This part locks a bayonet lens to its adapter and lets it go when a button is pressed. Sizes in mm, radii from the optical axis, angles anticlockwise seen from the lens.

- Lens: a lug of radius 23.7 has a square notch at 265.5° for a 2.6 wide tooth. The lug arrives clockwise, and its leading end slopes. When released, lugs of up to radius 23.95 must pass everywhere.
- Pivot: 2.5 pin at radius 27.3, 298.5°.
- Button: bears at radius 27.9, 352°, and moves inward 2.5.
- Spring: 2.6 across, 5.7 free, about 4 N/mm, pressing inward from the pocket wall at 285.5°, mid-thickness; 4.4 long when locked.
- Pocket: 4.3 high, outer wall at radius 29.7, open inward.

A twist on the lens puts 135 N on the tooth, tangentially and anticlockwise; it must not open the latch. A careless thumb may press the button with 50 N. Used outdoors, close to the light path. 1,500 a year.

The tooth and eye see wear and the button end sees bending, so I choose 420 stainless: laser-cut from 4 mm sheet, drilled and reamed soft, then hardened and blackened against reflections. A flat part needs no bends.

The tooth's tip is at radius 22.4, which gives 1.3 of overlap. The pin lies 27.3 × cos 33° = 22.9 along the tooth's radius, 0.5 outside the load line, so the twist pulls the tooth in. A 2° undercut on the locking flank keeps the contact at the tip, where this holds. The other corner is rounded so that an arriving lug can lift it.

Pressing the button swings the arm 6.7°, until its back meets the wall; the tip is then at radius 24.2. The far end swings inward meanwhile, so its inner face is cut away, down to about 1.1 wide at the button.

The spring sits in a 2.8 bore, leaving 0.6 of metal above and below. That is the weakest section: I estimate about 300 MPa there under a 50 N push, still to be tested. Only 0.5 is left between the bore's end and the arm's inner face, and a drill's point is 0.8 long, so the drill stops short and an end mill finishes the bore flat.

The model, in CadQuery:

```python
"""Latch arm."""

from math import cos, degrees, radians, sin, tan
import cadquery as cq

BUTTON_AT = 352
TOOTH_AT, TOOTH_TIP, TOOTH_W = 265.5, 22.4, 2.6
TOOTH_SLANT, TOOTH_ROUND = 0.2, 0.3  # the tip lies level once swung out; the lens lug's sloping end lifts its round
TOOTH_HOOK = 2  # the locking flank is undercut, which keeps the load at the tip
ARM_T, ARM_IN, ARM_OUT, ARM_END, ARM_CORNER = 4, 24.8, 27.9, BUTTON_AT + 2, 0.5
SWING, LUG_ROOM, BOSS_D, EYE_D = 6.7, 24.2, 4.2, 2.6
POCKET_WALL = 29.7
PIVOT_AT, PIVOT_R = TOOTH_AT + 33, 27.3  # outside the tangent at the tooth's tip, so a twist on the lens draws the tooth in
SPRING_AT, SPRING_IN, SPRING_BORE = PIVOT_AT - 13, 25.3, 2.8


def polar(r, angle):
    return cq.Vector(r * cos(radians(angle)), r * sin(radians(angle)), 0)


def corner(point):
    return cq.selectors.NearestToPointSelector(point.toTuple())


def arm_outline():
    """The latch arm from the lens side, about the optical axis."""
    pivot = polar(PIVOT_R, PIVOT_AT)
    height = ARM_OUT - TOOTH_TIP + 1  # runs past the arm's outer edge, which trims it
    hook, flank = height * tan(radians(TOOTH_HOOK)), polar(TOOTH_W / 2, TOOTH_AT + 90)
    center = cq.Vector(0, 0, 0)
    wedge = [center, polar(2 * ARM_OUT, TOOTH_AT), polar(2 * ARM_OUT, ARM_END), center]
    tooth = [
        (0, -TOOTH_W / 2),
        (height, hook - TOOTH_W / 2),
        (height, TOOTH_W / 2),
        (TOOTH_SLANT, TOOTH_W / 2),
        (0, -TOOTH_W / 2),
    ]
    boss_side = degrees(BOSS_D / 2 / ARM_OUT)
    return (
        cq.Sketch()
        .circle(ARM_OUT)
        .circle(ARM_IN, mode="s")
        .polygon(wedge, mode="i")
        # the lens lugs pass the end that swings in
        .push([cq.Location(pivot - polar(PIVOT_R, PIVOT_AT - SWING))])
        .circle(LUG_ROOM, mode="s")
        .reset()
        # tooth for the square notch of a C/Y lens
        .push([cq.Location(polar(TOOTH_TIP, TOOTH_AT), cq.Vector(0, 0, 1), TOOTH_AT)])
        .polygon(tooth)
        .reset()
        .circle(ARM_OUT, mode="i")
        .push([cq.Location(pivot, cq.Vector(0, 0, 1), PIVOT_AT + 180)])
        .circle(BOSS_D / 2)
        .reset()
        .clean()
        .vertices(corner(polar(TOOTH_TIP, TOOTH_AT) + flank))
        .fillet(TOOTH_ROUND)
        .reset()
        .vertices(
            corner(polar(ARM_IN, TOOTH_AT) + flank)
            + corner(polar(ARM_IN, ARM_END))
            + corner(polar(ARM_OUT, ARM_END))
        )
        .fillet(ARM_CORNER)
        .reset()
        .vertices(
            corner(polar(ARM_OUT, PIVOT_AT - boss_side))
            + corner(polar(ARM_OUT, PIVOT_AT + boss_side))
        )
        .fillet(BOSS_D / 2)
        .reset()
    )


eye = polar(PIVOT_R, PIVOT_AT)
arm = (
    cq.Workplane("XY")
    .placeSketch(arm_outline())
    .extrude(ARM_T)
    .faces(">Z")
    .workplane(origin=(eye.x, eye.y, ARM_T))
    .hole(EYE_D)
)

spring_plane = cq.Plane(
    origin=polar(SPRING_IN, SPRING_AT) + cq.Vector(0, 0, ARM_T / 2),
    xDir=(0, 0, -1),
    normal=polar(1, SPRING_AT),
)
spring_bore = cq.Workplane(spring_plane).circle(SPRING_BORE / 2).extrude(POCKET_WALL - SPRING_IN)

result = arm.cut(spring_bore)
```
